Background: three gears in a row turn in an oil room in the side of a robot's wrist. The room is open on one side, and this part closes it.

Positions run forward and upward from the rear gear's axis; the other axes lie at 50 and 100 mm.
- The housing's flat face reaches from −90 to +167 mm and 90 mm up and down, with rounded ends. The room's opening in it reaches from −54 to +154 mm and 54 mm up and down, but only 38 mm at the middle gear.
- Eight M6 threads: at −62 (±38), 4 (±73), 78 (±59) and 147 (±38).
- No gear or shaft stands out past the face.
- Oil is filled and drained through this part, with M16 × 1.5 plugs; for this the wrist can roll until this side faces up or down. A channel in the housing opens at −62, on the centreline.
- Grit and knocks outside. At most 40 mm may stand out from the face.
- The wrist carries its own weight, so keep it light. 1,000 a year.

A domed lid sheds grit and takes knocks better than a flat sheet, and the two oil ports need depth for their threads. Both point to a casting, here sand-cast in A356 for low weight.

The outline follows the housing's face. The dome rises 30 mm and a round boss over the front axis 33 mm, inside the 40 allowed. The inside is hollowed 20 mm deep, which saves metal and adds oil room.

The filler stands at −62 mm and runs straight through into the housing's channel. The second port, at −14 mm, opens into the hollow's floor, and drains the room once the cover faces down.

Each screw head sits on a 13 mm spot face that leaves 10 mm of metal under it, so the heads lie sunk in the dome. The joint face is milled flat and closes on liquid sealant, so it needs no groove.

The model, in build123d:

```python
"""Oval cover. x runs forward and z up from the rear gear's axis; the joint face lies at y = -122, and the dome rises from it toward -y."""

import math
from functools import cache
from typing import NamedTuple
from build123d import *

STOCK = 3  # on machined faces of castings
LEAD_IN = 0.8
PITCH = {3: 0.5, 4: 0.7, 5: 0.8, 6: 1, 8: 1.25, 10: 1.5, 12: 1.75, 16: 2, 20: 2.5, 24: 3}
WAYS = {"+X": (1, 0, 0), "-X": (-1, 0, 0), "+Y": (0, 1, 0), "-Y": (0, -1, 0), "+Z": (0, 0, 1), "-Z": (0, 0, -1)}
CUT = Mode.SUBTRACT


def facing(way, x=0, y=0, z=0):
    """The plane through a point that looks along an axis."""
    return Plane((x, y, z), x_dir=(0, 1, 0) if way[1] == "X" else (1, 0, 0), z_dir=WAYS[way])


def shift(plane, u=0, v=0, w=0):
    return Plane(plane.location * Pos(u, v, w))


def flip(plane):
    return Plane(plane.location * Rot(180, 0, 0))


def both_sides(half):
    """Corners mirrored about the first axis."""
    return [*half, *((u, -v, *rest) for u, v, *rest in reversed(half) if v)]


def outline(corners, arcs=False):
    """A sketch through corners (u, v); a third number rounds the corner over that length of each side, with a parabola or an arc."""
    spots, bends = [Vector(c[0], c[1]) for c in corners], []
    for k, corner in enumerate(corners):
        sides = [p - spots[k] for p in (spots[k - 1], spots[(k + 1) % len(spots)])]
        backs = [min(corner[2] if len(corner) > 2 else 0, 0.46 * side.length) for side in sides]
        bends.append([spots[k] + side.normalized() * (min(backs) if arcs else back) for side, back in zip(sides, backs)])
    edges = []
    for k, (start, end) in enumerate(bends):
        if start != end:
            edges.append(Edge.make_tangent_arc(start, spots[k] - start, end) if arcs else Edge.make_bezier(start, spots[k], end))
        edges.append(Edge.make_line(end, bends[(k + 1) % len(bends)][0]))
    return Face(Wire(edges))


def panel(u0, u1, v0, v1, corner=0):
    """A rectangle, with corners of that radius."""
    with BuildSketch() as sketch:
        with Locations(((u0 + u1) / 2, (v0 + v1) / 2)):
            RectangleRounded(u1 - u0, v1 - v0, corner) if corner else Rectangle(u1 - u0, v1 - v0)
    return sketch.face()


def slot(length, width, at=(0, 0), angle=0):
    with BuildSketch() as sketch:
        with Locations(at):
            SlotOverall(length, width, rotation=angle)
    return sketch.face()


def spin(profile, plane=Plane.XY, mode=Mode.ADD):
    """Revolves corners (radius, height) about a plane's normal."""
    revolve(plane.location * Plane.XZ.location * outline(profile, arcs=True), Axis(plane.origin, plane.z_dir), mode=mode)


class Seat(NamedTuple):
    """A round machined face, with the wall that rises from it toward the tool."""
    floor: Plane
    d: float
    height: float
    spigot: float = 0  # diameter left standing in the middle
    mouth: float = 0  # length of a fitting bore, which has a lead-in if it ends in a face


class Pocket(NamedTuple):
    """An oblong machined face, with the wall that rises from it toward the tool."""
    floor: Plane
    length: float
    width: float
    height: float
    corner: float = 10


class Holes(NamedTuple):
    """A pattern of holes into a face: drilled, reamed, or tapped to the length of thread."""
    face: Plane
    at: list
    d: float
    depth: float
    thread: float = 0
    reamed: bool = False
    pitch: float = 0
    point: float = 140

    @property
    def drill(self):
        return round(self.d - (self.pitch or PITCH[self.d]), 2) if self.thread else self.d


def spot_faces(holes, d, height):
    return [Seat(shift(holes.face, *at), d, height) for at in holes.at]


def cutter(feature):
    """The room that a seat, a pocket or one hole takes, about z."""
    if isinstance(feature, Pocket):
        return Solid.extrude(panel(-feature.length / 2, feature.length / 2, -feature.width / 2, feature.width / 2, feature.corner), (0, 0, feature.height))
    r = feature.d / 2
    if isinstance(feature, Seat):
        lead = [(r, feature.mouth - LEAD_IN), (r + LEAD_IN, feature.mouth), (r + LEAD_IN, feature.height)] if 0 < feature.mouth < feature.height else [(r, feature.height)]
        profile = [(feature.spigot / 2, 0), (r, 0), *lead, (feature.spigot / 2, feature.height)]
    else:
        core = feature.drill / 2
        thread = [(r, -feature.thread), (core, -feature.thread)] if feature.thread else []
        profile = [(0, 0.5), (r, 0.5), *thread, (core, -feature.depth), (0, -feature.depth - core / math.tan(math.radians(feature.point / 2)))]
    return Solid.revolve(Plane.XZ.location * outline(profile), 360, Axis.Z)


def machine(features):
    """Cuts seats, pockets and holes from the part in hand."""
    tools = []
    for feature in features:
        planes = [shift(feature.face, *at) for at in feature.at] if isinstance(feature, Holes) else [feature.floor]
        tools += [plane.location * cutter(feature) for plane in planes]
    add(tools, mode=CUT)


ONE = [(0, 0)]


def oil_hole(face, depth, thread=13):
    """For an M16 x 1.5 plug, DIN 908."""
    return Holes(face, ONE, 16, depth, thread, pitch=1.5)


CROSS_MODULE, CROSS_TEETH = 2, 25  # with an idler between them they run at 15 m/s at most
IDLER_AT = CROSS_MODULE * CROSS_TEETH
CROSS_APART = 2 * IDLER_AT
CHEEK_FACE = -122
OVAL = both_sides([(-90, 0, 40), (-86, 44, 40), (-36, 90, 40), (28, 90, 40), (90, 70, 40), (150, 62, 40), (167, 24, 40)])
OVAL_BOLTS = both_sides([(-62, 38), (4, 73), (78, 59), (147, 38)])
OVAL_FACE, OVAL_GRIP = facing("-Y", y=CHEEK_FACE), 10
OVAL_DOME = [(0, 1), (10, 0.985), (19, 0.93), (26, 0.8), (30, 0.6)]  # height, share of the outline
OVAL_MIDDLE, OVAL_BOSS = 36, [(0, 20), (32, 20), (28, 33, 4), (0, 33)]  # the boss lies over the front cross shaft
OVAL_PLUGS = [shift(OVAL_FACE, -62, 0, 20), shift(OVAL_FACE, -14, 0, 29.5)]  # filler and drain
OVAL_CUTS = [Seat(flip(shift(OVAL_FACE, OVAL_MIDDLE)), 290, STOCK + 1), Holes(flip(OVAL_FACE), OVAL_BOLTS, 6.6, OVAL_GRIP + 1),
             *spot_faces(Holes(OVAL_FACE.offset(OVAL_GRIP), OVAL_BOLTS, 6.6, 0), 13, 24), *(cut for face in OVAL_PLUGS for cut in (Seat(face, 24, 14), oil_hole(face, 20.5)))]


def oval(share):
    return outline([(OVAL_MIDDLE + (x - OVAL_MIDDLE) * share, z * share, back) for x, z, back in OVAL])


@cache
def oval_body():
    with BuildPart() as body:
        loft([OVAL_FACE.offset(z).location * oval(share) for z, share in [(-STOCK, 1.003), *OVAL_DOME[1:]]])
        spin(OVAL_BOSS, shift(OVAL_FACE, CROSS_APART))
    return body.part


def oval_room():
    with BuildPart() as room:
        loft([shift(OVAL_FACE, 44, 0, z).location * slot(length, width) for z, length, width in ((-16, 195, 109), (20, 150, 70))])
    return room.part


with BuildPart() as cover:
    add(oval_body())
    add(oval_room(), mode=CUT)
    machine(OVAL_CUTS)

result = cover.part
```
